The rear end of a gripper's air cylinder needs a removable closure that holds 0.6 MPa, in a quantity of 2,000 a year. Measured from the gripper's rear face, it sits in a 34.04 mm bore between a circlip, whose front side is at 3.5 mm, and a step at 7.1 mm, and the circlip must always have room to spring into its groove. The piston's rear face comes back to 7.5 mm, and the 8.4 mm head of its central bolt reaches 6.1 mm.

Air pushes the cap onto the circlip with 0.6 × π × 34²/4 = 545 N, so the cap needs no screws. It is a plain turned disc in 6061-T6, hard anodised.

The space from circlip to step is 3.6 mm. I make the cap 3.4 mm thick; the 0.2 mm left over lets the circlip spring home before the air seats the cap against it.

A 31 × 1.5 mm O-ring seals the rim, in a groove 2 mm wide that squeezes the cord by 20%. The cap's diameter is 33.94 mm, 0.1 mm under the bore.

The bolt's head would hit a flat cap, so the front has a pocket 11 mm across and 1.5 mm deep. Even with the cap pushed to its step, 0.5 mm stays free. The floor is 1.9 mm thick; taken as a whole disc of that thickness, its stress is about 60 MPa, low for this alloy.

The part in FreeCAD (millimetres):

```python
"""Rear cap. Origin at the middle of its rear face, 3.5 mm ahead of the gripper's rear face, from which the sizes in _Z are measured; the piston lies toward +Z."""

import FreeCAD as App
import Part
from FreeCAD import Vector

LEAD = 0.3  # lead-in chamfer
CAP_SEAT_D = 34.04  # the gripper's bore, 34 H9 once anodised; its open end also centres the gripper on its mount
CAP_STEP_Z = 7.1
CLIP_GROOVE_Z = 2
CLIP_T = 1.5
GLAND_DEPTH, GLAND_W = 1.2, 2  # 20 % squeeze, 74 % fill
CAP_D = CAP_SEAT_D - 0.1
CAP_Z = CLIP_GROOVE_Z + CLIP_T  # where the air holds it, against the circlip
CAP_FLOAT = 0.2  # to its step, so that the circlip always springs home
CAP_T = CAP_STEP_Z - CAP_FLOAT - CAP_Z
CAP_GROOVE_AT = 0.7
CAP_POCKET_D, CAP_POCKET_DEPTH = 11, 1.5


def half_section(points):
    """A closed outline of (radius, height) points, to revolve about Z."""
    outline = [Vector(r, 0, z) for r, z in points]
    return Part.Face(Part.makePolygon(outline + outline[:1]))


rim, root, pocket = CAP_D / 2, CAP_SEAT_D / 2 - GLAND_DEPTH, CAP_POCKET_D / 2
cap = half_section([(0, 0), (rim, 0), (rim, CAP_GROOVE_AT), (root, CAP_GROOVE_AT), (root, CAP_GROOVE_AT + GLAND_W), (rim, CAP_GROOVE_AT + GLAND_W),
                    (rim, CAP_T - LEAD), (rim - LEAD, CAP_T), (pocket, CAP_T), (pocket, CAP_T - CAP_POCKET_DEPTH), (0, CAP_T - CAP_POCKET_DEPTH)]).revolve(Vector(0, 0, 0), Vector(0, 0, 1), 360)

result = cap
Part.show(result)
```
